In a heavy palletizing arm, one link connects a crank to the tail of the forearm and moves it. We need 60 a year.

- Two pivots, 1,250 mm apart. Each holds a matched pair of taper roller bearings, 85 mm outside and 52 wide, with a 60 x 75 x 8 shaft seal on one side and an 85 mm seal carrier, 9 wide, on the other.
- Each end works in a fork with 76 mm between its ears.
- Pull up to 100 kN, repeated every cycle.
- With the arm stretched, a round foot of 227 mm radius comes close. Its centre then lies 443 mm up the pivot line from the lower pivot and 131 mm in front of it. A slot in its rim, 48 mm wide, reaches to 122 mm from that centre.
- The bearings must be greased in place.
- Milling table: 1,250 mm square. Dusty, hosed-down halls.

The foot decides the shape. A straight shank 102 mm wide would come within 131 - 51 = 80 mm of the foot's centre, and the slot ends at 122. So I bow the shank to the rear: its front edge runs 62 mm behind the pivot line and stays 193 mm from the centre. At 36 mm thick it has 6 mm each side in the slot.

The bow costs bending. The shank's middle is 113 mm off the line of pull, so 100 kN gives 11.3 kN m, and with the direct pull about 210 MPa. That is too near the yield of ductile iron for a load repeated every cycle, so the rod is cast in 42CrMo4, quenched and tempered.

It is sand-cast lying flat. The eyes are 70 mm wide and open to the same side, with a 9 mm lip for the seal. At some 1,360 mm long, the rod is milled across the table's diagonal. An M6 grease way enters each eye at 45°, between flank and crown, where the loaded ring bends least.

CAD program (CadQuery, mm):

```python
"""Push rod."""

import math
import cadquery as cq

LOWER_ARM = 1250
DRAFT = 1.2
LEAD_IN = 0.8
CLAMP_HOLE = 7                 # take the screws of the router's table
SEAT_FIT = 0.02
PUSH_BEARING = (50, 85, 52)    # matched pair of 33110: C 147 kN and C0 244 kN, for 100 kN at full reach
PUSH_SEAL = (60, 75, 8)
EYE_LIP = 9
EYE_R = 56
EYE_WIDTH = PUSH_BEARING[2] + 2 * EYE_LIP
EYE = "eye"
PUSH_ROD = [(0, 0, EYE_R, EYE), (164, 270, 150), (164, 975, 150), (0, LOWER_ARM, EYE_R, EYE), (62, 945, 100), (62, 288, 100)]
PUSH_SHANK = 36
PUSH_ROD_ENDS = [(0, 0), (0, LOWER_ARM)]


def contour(nodes):
    """An outline around the nodes, which run counter-clockwise: rounded corners, and eyes joined by tangents."""
    wraps = [n[2] if len(n) > 3 else 0 for n in nodes]
    ways = []
    for k, node in enumerate(nodes):
        du, dv = node[0] - nodes[k - 1][0], node[1] - nodes[k - 1][1]
        ways.append(math.atan2(dv, du) + math.asin((wraps[k - 1] - wraps[k]) / math.hypot(du, dv)))
    ends = []
    for k, node in enumerate(nodes):
        u, v, r = node[:3]
        into, out = ways[k], ways[(k + 1) % len(nodes)]
        if wraps[k]:
            start = (u + r * math.sin(into), v - r * math.cos(into))
            end = (u + r * math.sin(out), v - r * math.cos(out))
        else:
            cut = r * abs(math.tan((out - into) / 2))
            start = (u - cut * math.cos(into), v - cut * math.sin(into))
            end = (u + cut * math.cos(out), v + cut * math.sin(out))
        ends.append((start, end))
    outline = cq.Workplane("XZ").moveTo(*ends[-1][1])
    for start, end in ends:
        outline = outline.lineTo(*start).tangentArcPoint(end, relative=False)
    return outline.close()


def push_rod_body():
    # shank and its boss, drafted both ways from the parting at y = 0
    shank = contour(PUSH_ROD).extrude(PUSH_SHANK / 2, taper=DRAFT).faces("<Y").edges().fillet(4)
    boss = (
        cq.Workplane("XZ")
        .moveTo(70, 1063)
        .circle(17)
        .extrude(PUSH_SHANK / 2 + 5, taper=DRAFT)
        .faces("<Y").edges().fillet(2)
    )
    rod = shank.union(boss).mirror("XZ", union=True)

    # eyes, rounded at the back only
    half = cq.Workplane("XZ").pushPoints(PUSH_ROD_ENDS).circle(EYE_R + 1).extrude(EYE_WIDTH / 2, taper=DRAFT)
    eyes = half.faces("<Y").edges().fillet(3).union(half.mirror("XZ"))

    # cast recess around the seal's bore
    recess = (
        cq.Workplane("ZX", origin=(0, -EYE_WIDTH / 2 - 1, 0))
        .pushPoints([(z, x) for x, z in PUSH_ROD_ENDS])
        .circle(PUSH_SEAL[1] / 2 + 1.5)
        .extrude(2, taper=DRAFT)
    )
    return rod.union(eyes).cut(recess)


def eye_bore(d, mouth, depth):
    return cq.Workplane("XZ", origin=(0, mouth, 0)).pushPoints(PUSH_ROD_ENDS).circle(d / 2).extrude(depth)


def grease_way(spot, angle):
    """Radial, into the room between two bearings; a flush plug shuts it."""
    a = math.radians(angle)
    plane = cq.Plane(origin=(spot[0], 0, spot[1]), xDir=(0, 1, 0), normal=(math.cos(a), 0, math.sin(a)))
    return cq.Workplane(plane).circle(6 / 2).extrude(EYE_R + 2)


body = push_rod_body()

# bearing seats, and the seals' bores in the lips behind them
body = (
    body
    .cut(eye_bore(PUSH_BEARING[1] - SEAT_FIT, EYE_WIDTH / 2, EYE_WIDTH - EYE_LIP))
    .cut(eye_bore(PUSH_SEAL[1], -EYE_WIDTH / 2 + EYE_LIP, EYE_LIP))
    .faces(">Y").edges(cq.selectors.RadiusNthSelector(0)).chamfer(LEAD_IN)
)

# its plugs lie between flank and crown, where the eyes bend least
for spot, side in zip(PUSH_ROD_ENDS, (225, 135)):
    body = body.cut(grease_way(spot, side))

clamps = (
    cq.Workplane("XZ", origin=(0, 25, 0))
    .pushPoints([(32, 80), (32, LOWER_ARM - 80)])
    .circle(CLAMP_HOLE / 2)
    .extrude(50)
)

result = body.cut(clamps)
```
